Two of these carry the folding handle of a plug-in power supply, so 40,000 are needed a year. Each stands on a 1 mm steel panel, in a 5.6 hole with flats 4.3 apart, and is held from behind by an M4 nut 3.2 thick on a 0.6 washer. The handle turns on a 2 mm cross pin, 9.5 above the panel. Its neck is 4 in diameter and ends 2.2 past the pin; 3.8 from the pin, on the other side, it widens to a 6.5 rod. It swings from lying along the panel to standing straight out, and must stop there. A 2.5 ball on a spring, 2.4 across and 4 long when fitted, sits under the neck and touches it 2 from the pin's axis. A lopsided pull can put all 150 N on one post.

Most of this shape is round, so I turn it from 7 mm free-cutting steel, then mill the slot and flats and cross-drill it. Nickel plating follows.

The slot is 4.2 wide for the 4 mm neck and leaves two cheeks of 1.4. Beside the 2.1 pin hole they keep 5.3 mm2 together, so 150 N gives 28 MPa; the 3.1 thread relief sees 20 MPa. The slot is open on the side where the handle folds. On the other side a bridge is left across the top, and the neck meets it just past 90 degrees.

Throughout the swing the rod's end face is 3.8 from the pin, while square corners on the cheeks would reach 4.5. So I cut the post's corner off by 2.5, which brings it down to 3.2 halfway through the swing. The edge left at the top still reaches 3.64, so the rod passes it with only 0.16 to spare, less the play at the pin, some 16 degrees before the handle stands straight out.

A 2.6 bore down the middle holds spring and ball on a floor 1.3 above the panel. The pilot's two flats stop the post turning as the nut is tightened. It is 0.8 long in a 1 mm panel, so the shoulder clamps first.

The part in FreeCAD (millimetres):

```python
"""Handle post. The shoulder lies on z = 0; the handle folds toward -y."""

import FreeCAD as App
import Part
from FreeCAD import Vector

POST_D, POST_L, POST_SLOT, POST_SLOT_BACK, POST_NOSE = 7, 13, 4.2, 1.2, 2.5
STUD_D, STUD_L, RELIEF_D, RELIEF_L = 4, 6, 3.1, 1.1  # M4
PILOT_D = 5.5
PILOT_FLATS = 4.2
PILOT_L = 0.8
PIVOT = 9.5
PIN_HOLE = 2.1
BALL_BORE, BALL_FLOOR = 2.6, 1.3


def turned(*half_section):
    """Solid of revolution about z, from (diameter, z) corners."""
    points = [Vector(d / 2, 0, z) for d, z in half_section]
    face = Part.Face(Part.makePolygon(points + points[:1]))
    return face.revolve(Vector(0, 0, 0), Vector(0, 0, 1), 360)


post = turned((0, -STUD_L), (STUD_D - 1, -STUD_L), (STUD_D, 0.5 - STUD_L), (STUD_D, -PILOT_L - RELIEF_L), (RELIEF_D, -PILOT_L - RELIEF_L),
              (RELIEF_D, -PILOT_L), (PILOT_D, -PILOT_L), (PILOT_D, 0), (POST_D, 0),
              (POST_D, POST_L), (POST_SLOT, POST_L), (POST_SLOT, PIVOT), (BALL_BORE, PIVOT), (BALL_BORE, BALL_FLOOR), (0, BALL_FLOOR))

# the pilot's flats
for y in (-PILOT_FLATS / 2 - 1, PILOT_FLATS / 2):
    post = post.cut(Part.makeBox(POST_D, 1, PILOT_L, Vector(-POST_D / 2, y, -PILOT_L)))

# the neck swings in this window; the bridge in front of it is its stop
r = POST_SLOT / 2
low = PIVOT - POST_SLOT_BACK
a = Vector(-r, -POST_D, low)
b = Vector(r, -POST_D, low)
c = Vector(r, -POST_D, PIVOT)
d = Vector(-r, -POST_D, PIVOT)
outline = Part.Wire([
    Part.Arc(a, Vector(0, -POST_D, low - r), b).toShape(),
    Part.LineSegment(b, c).toShape(),
    Part.Arc(c, Vector(0, -POST_D, PIVOT + r), d).toShape(),
    Part.LineSegment(d, a).toShape(),
])
window = Part.Face(outline).extrude(Vector(0, 2 * POST_D, 0))
post = post.cut(window).removeSplitter()

front = Part.makeBox(POST_SLOT, POST_D, POST_L, Vector(-POST_SLOT / 2, -POST_D, PIVOT))
pin_hole = Part.makeCylinder(PIN_HOLE / 2, 2 * POST_D, Vector(-POST_D, 0, PIVOT), Vector(1, 0, 0))
post = post.cut(front).removeSplitter().cut(pin_hole)

nose = Part.Face(Part.makePolygon([
    Vector(-POST_D, -POST_D / 2, POST_L - POST_NOSE),
    Vector(-POST_D, POST_NOSE - POST_D / 2, POST_L),
    Vector(-POST_D, -POST_D / 2, POST_L),
    Vector(-POST_D, -POST_D / 2, POST_L - POST_NOSE),
])).extrude(Vector(2 * POST_D, 0, 0))
post = post.cut(nose)

result = post.removeSplitter()
Part.show(result)
```
